Closes the root of a prosthetic thumb and, with a plate on the thumb's core, hides its bending joint from the front. 100 a year.
- Datum: the bending axis at mid-width. u runs from it toward the drive's worm, v along the worm toward the thumb's root, w across, with the rear positive.
- It moves with the thumb, whose core has flat sides at w = ±7.95 and is 20 mm thick further out.
- The drive housing inside fills w = ±5.1, out to u = 14.6. Its end slopes from v = 9.5 there to v = 10.5 at u = 6.75. Below v = -5.6 it spreads, to u = 15.8 and w = ±6.3 at v = -8, and its back slopes on to u = 19.3 at v = -14.5.
- The carrier that the thumb bends on has a flat face. At full stretch it comes to the line v = 7.85 + 0.39 u.
- Three leads cross the joint at the rear, up to w = 7.6.
- One countersunk M2.5 screw enters from the rear at u = 1.3, v = -11.2.
- Loads are only those of handling. It gets splashed and wiped.

The shape is a hollow shell with a different cut on each side, needed a hundred times a year, so it is printed in PETG, on its front face.

It is 21 mm thick, a little more than the thumb, with edges rounded by 1.8 mm. The pocket is 16.2 mm wide and slips over the core's flats with 0.15 mm on each side. That leaves side walls of 2.4 mm. A narrower recess clears the housing by 0.15 mm a side.

The front wall stays whole and hides the joint on the worm's side. Its edge passes 2.6 mm from the bending axis, and leaves the axle to the core's plate. Everything behind the wall is cut back from the carrier's line by 0.6 mm along v, a gap of 0.56 mm square to the carrier's face, so the thumb can stretch fully and the leads lie free at the rear.

The screw sits outside the cover's round outline, so a flat tongue, 2.4 mm thick, reaches up to it. The countersink takes 1.45 mm of that and leaves 0.95 mm under the head.

CAD program (FreeCAD, mm):

```python
"""Thumb root cover.

The origin is the brief's datum and y is its w, but x and z are the thumb's own:
x = -0.93 u + 0.37 v and z = -0.37 u - 0.93 v. in_thumb turns (u, v) into (x, z).
"""

import math
import FreeCAD as App
import Part
from FreeCAD import Vector

FAR = 120
MODULE = 0.5
TEETH = 26
WORM_D = 6
CENTRES = (WORM_D + MODULE * TEETH) / 2
WHEEL_W = 4
PLATE_T = 1
BUSH_L = 2
SIDE_PLAY, BUSH_PROUD = 0.1, 0.3  # side load lands on the bushes, which stand proud of the aluminium
SLOT = WHEEL_W / 2 + PLATE_T + SIDE_PLAY + BUSH_PROUD
CHEEK = SLOT - BUSH_PROUD + BUSH_L
TOWER_TOP = 9.5
THUMB_LEAN = 21.5
FLEXION_RANGE = (-47, 45)
CARRIER_WEB = (7.3, 9.7)
CORE_SCREW = (1.3, -11.2)
ROOT_OUTLINE = [(-5.6, -20.3, 3), (7.6, -20.3, 2), (6.6, -10.8, 5), (-12.6, 9.6, 8.5), (-25, 1, 6)]
ROOT_HALF, ROOT_POCKET, ROOT_EDGE = 10.5, 8.1, 1.8


def both(half):
    return -half, half


def in_thumb(y, z):
    """A point of the flexion drive's side view, in the thumb's."""
    lean = math.radians(THUMB_LEAN)
    return z * math.sin(lean) - y * math.cos(lean), -y * math.sin(lean) - z * math.cos(lean)


def figure(corners):
    """A face in the XZ plane, its outline through corners (x, z) or (x, z, radius)."""
    points = [Vector(corner[0], 0, corner[1]) for corner in corners]
    count = len(points)
    starts, ends, arcs = [], [], []
    for i, corner in enumerate(corners):
        point = points[i]
        if len(corner) == 3:
            radius = corner[2]
            back = (points[i - 1] - point).normalize()
            ahead = (points[(i + 1) % count] - point).normalize()
            half = back.getAngle(ahead) / 2
            reach = radius / math.tan(half)
            middle = point + (back + ahead).normalize() * (radius / math.sin(half) - radius)
            starts.append(point + back * reach)
            ends.append(point + ahead * reach)
            arcs.append(Part.Arc(starts[i], middle, ends[i]).toShape())
        else:
            starts.append(point)
            ends.append(point)
            arcs.append(None)
    edges = []
    for i in range(count):
        if arcs[i]:
            edges.append(arcs[i])
        edges.append(Part.LineSegment(ends[i], starts[(i + 1) % count]).toShape())
    return Part.Face(Part.Wire(edges))


def prism(face, span):
    """Extrudes a face of the XZ plane over a span of the y axis."""
    start, end = span
    return face.translated(Vector(0, start, 0)).extrude(Vector(0, end - start, 0))


def countersink(thread, origin, way):
    """Clearance hole and seat of an ISO 10642 screw whose head lies at the origin and which goes in along way."""
    head, shank = 1.12 * thread, thread / 2 + 0.1
    seat = Part.makeCone(head, shank, head - shank, origin, way)
    return seat.fuse(Part.makeCylinder(shank, 3.2, origin, way))


def web_line(y, short=0.0):
    """Where the carrier's web lies in the flexion drive's side view, with the thumb stretched out."""
    slope = math.radians(90 - THUMB_LEAN + FLEXION_RANGE[0])
    return y, CARRIER_WEB[0] / math.cos(slope) + y * math.tan(slope) - short


def drive_zone(corners):
    return figure([in_thumb(y, z) for y, z in corners])


swept, wall = lambda y: web_line(y, 0.6), CENTRES + CHEEK + 0.2

cover = prism(figure(ROOT_OUTLINE), both(ROOT_HALF))
rims = [e for e in cover.Edges if abs(abs(e.CenterOfMass.y) - ROOT_HALF) < 1e-4]
cover = cover.makeFillet(ROOT_EDGE, rims)

screw = in_thumb(*CORE_SCREW)
web = prism(figure([(screw[0] - 2.5, screw[1] + 2.4), (-14, 2), (-6, -1), (screw[0] + 3.2, screw[1] - 1.4)]), (ROOT_POCKET, ROOT_HALF))
boss = Part.makeCylinder(3.5, ROOT_HALF - ROOT_POCKET, Vector(screw[0], ROOT_POCKET, screw[1]), Vector(0, 1, 0))
cover = cover.fuse(web.fuse(boss).removeSplitter()).removeSplitter()

cover = cover.cut(prism(drive_zone([(-40, -40), (wall, -40), (wall, TOWER_TOP - 0.8), (wall - 1.1, TOWER_TOP + 0.4), (CENTRES + 0.5, TOWER_TOP + 0.9), swept(CENTRES + 0.5), swept(-40)]), both(CHEEK + 0.15)))
cover = cover.cut(prism(drive_zone([(-40, -40), (17.8, -40), (17.8, -5), (6.5, -5), swept(6.5), swept(-40)]), both(ROOT_POCKET)))
cover = cover.cut(prism(drive_zone([swept(-40), swept(40), (40, 40), (-40, 40)]), (-ROOT_POCKET, FAR)))
cover = cover.cut(countersink(2.5, Vector(screw[0], ROOT_HALF, screw[1]), Vector(0, -1, 0)))

result = cover.removeSplitter()
Part.show(result)
```
